Beyond its elbow joint our robot arm turns a right angle into the forearm. Design the piece that makes this turn and leads the wires through.

Its two seams are square to each other, each 68.2 mm from the point where their axes cross. The elbow's output flange arrives at one, the forearm tube's end at the other, with the same interface: a Ø61.9 pilot 3 mm long, a Ø93 lip with a 15° flank, held by a V clamp that needs a Ø87 neck, and a 4 mm dowel at radius 37 on the outer side of the corner. A Ø118 cover band, 13 mm wide, is centred on each seam.

The joint's peak is 204 Nm, as bending or twist. Inside run a 4.4 mm power bundle and a thin data pair. The piece rides on the arm, so grams count. 4,000 a year.

A curved, hollow piece with flanges at both ends can't be bored from solid without leaving most of the metal in. I cast it in A356 round a sand core, treat it to T6, and turn and ream only the two clamp flanges.

The outside keeps Ø117 from end to end, just under the bands. With 68.2 mm to each seam, a 60 mm centreline radius leaves 8.2 mm straight at each end, and the band covers 6.5 of that.

The wall is 3.2 mm. Taken as a straight tube, 204 Nm bends it with 204,000 / 31,700 = 6.4 MPa. A bend this tight flattens under load: with 3.2 x 60 / 56.9² = 0.059, the pipe-elbow formula 1.8 / 0.059^(2/3) raises that up to 11.8 times, to 76 MPa. The stiff flanges at both ends cut that to 0.059^(1/3) = 0.39 of it, 30 MPa. A356-T6 yields at about 165 MPa and bears about 60 MPa in endless cycles, so casting sets the wall and not strength. At the ends 5 mm walls step in to the Ø87 necks, which have a Ø58 throat; the wires pass with plenty of room.

CAD program (OpenSCAD, mm):

```openscad
// Elbow bend. z = 0 at the elbow joint's seam, with +z into the bend; the forearm's seam faces +x, and the two axes cross at z = 68.2.

$fn = 192;
eps = 0.01;

FOREARM_SIDE = 39.3;  // the base joint's axis to the forearm's centre plane
DOWEL_FIT = 0.02;
LEAD_IN = 0.5;
BREAK = 0.3;
END_WALL = 6;
PORT_UNDER = 0.5;  // a port's radius is this much less than its barrel's
VEE_TIP = 2.9;  // clamp flanges and their pilot
VEE_ANGLE = 15;
SPIGOT = 3;

// Large joint
large_port_z = 88;
large_port_x = 88;

// Medium joint
d = 118;
band = 13;
port_z = 68.5;
lip = 93;
neck = 87;
pilot = 62;
throat = 58;
dowel = [4, 10];
dowel_r = 37;

BEND_LEG = large_port_x + large_port_z - port_z - FOREARM_SIDE;
BEND_R = 60;
BEND_WALL = 3.2;
straight = BEND_LEG - BEND_R;
port_r = d / 2 - PORT_UNDER;

function vee_height(d) = VEE_TIP + (lip - d) / 2 * tan(VEE_ANGLE);

// Toward the elbow joint, toward the forearm; +z points out of the port.
module bend_ports() {
    rotate([0, 180, 0]) children();
    translate([BEND_LEG, 0, BEND_LEG]) rotate([0, 90, 0]) rotate([0, 0, 180]) children();
}

module quarter_bend(r) {
    translate([BEND_R, 0, straight])
        rotate([90, 0, 180])
            rotate_extrude(angle = 90)
                translate([BEND_R, 0]) circle(r);
}

// The machined nose of a port: a clamp flange.
module port_flange() {
    rotate_extrude()
        polygon([
            [0, -band / 2 - 1],
            [neck / 2, -band / 2 - 1],
            [neck / 2, -vee_height(neck)],
            [lip / 2, -VEE_TIP],
            [lip / 2, -BREAK],
            [lip / 2 - BREAK, 0],
            [0, 0]
        ]);
}

module pilot_bore() {
    rotate_extrude()
        polygon([
            [0, -SPIGOT - 1],
            [pilot / 2, -SPIGOT - 1],
            [pilot / 2, -LEAD_IN],
            [pilot / 2 + LEAD_IN + eps, eps],
            [0, eps]
        ]);
}

module dowel_hole() {
    translate([dowel_r, 0, -dowel[1] / 2])
        cylinder(d = dowel[0] - DOWEL_FIT, h = dowel[1] / 2 + eps);
}

module bend_body() {
    quarter_bend(port_r);
    bend_ports()
        translate([0, 0, -straight - eps])
            cylinder(r = port_r, h = straight - band / 2 + eps);
}

module bend_room() {
    r = port_r - BEND_WALL;
    short = band / 2 + END_WALL - 1;
    difference() {
        quarter_bend(r);
        bend_ports()
            translate([0, 0, -short])
                cylinder(r = r + 1, h = short - straight + eps);
    }
    bend_ports()
        translate([0, 0, -band - 1])
            cylinder(d = throat, h = 2 * band);
}

difference() {
    union() {
        bend_body();
        bend_ports() port_flange();
    }
    bend_room();
    bend_ports() {
        pilot_bore();
        dowel_hole();
    }
}
```
